Room air enters an electrical cabinet through a replaceable filter, pulled by a fan at about 90 m³/h. Design that filter.

- It lies in a square plastic tray, 204 mm across at the mouth, narrowing to 201.3 mm at the floor, with 4 mm corners.
- The floor is a ledge around a 188 mm square window crossed by bars.
- Two drain gutters, 18 mm wide and 7 mm deep, run along the tray's bottom wall from mouth to floor.
- Ribs of the front grille stop 9 mm above the floor and hold the filter down.
- No dust may slip past the edge.
- Class G2; the customer's crew already buys the medium 10 mm thick.
- Service staff pull it out by hand, then wash or replace it.
- Splash water must be able to seep through its foot.
- First fit: 50,000 a year.

The edge matters more than the middle here, because air takes any gap before it takes the medium. The mat is cut 204 mm square, so it drops into the mouth but is 2.7 mm too large for the floor and presses on all four walls, except at the two gutters. It also covers the ledge by about 6.6 mm a side, and at the gutters it seals on the ledge alone.

Polyester felt of class G2, 10 mm thick, is squeezed 1 mm by the ribs. It is open enough for water to drain and can be washed. Over the 188 mm window, 90 m³/h means 0.025 / 0.035 = 0.7 m/s.

A plain square with 4 mm corners is punched from the roll with a steel-rule die. Its size may vary by about a millimetre, which the oversize takes up.

The part in CadQuery (millimetres):

```python
"""Filter mat."""

import cadquery as cq

TRAY_R = 4
MAT = 204
MAT_T = 10

result = (
    cq.Workplane("XY")
    .box(MAT, MAT, MAT_T, centered=(True, True, False))
    .edges("|Z")
    .fillet(TRAY_R)
)
```
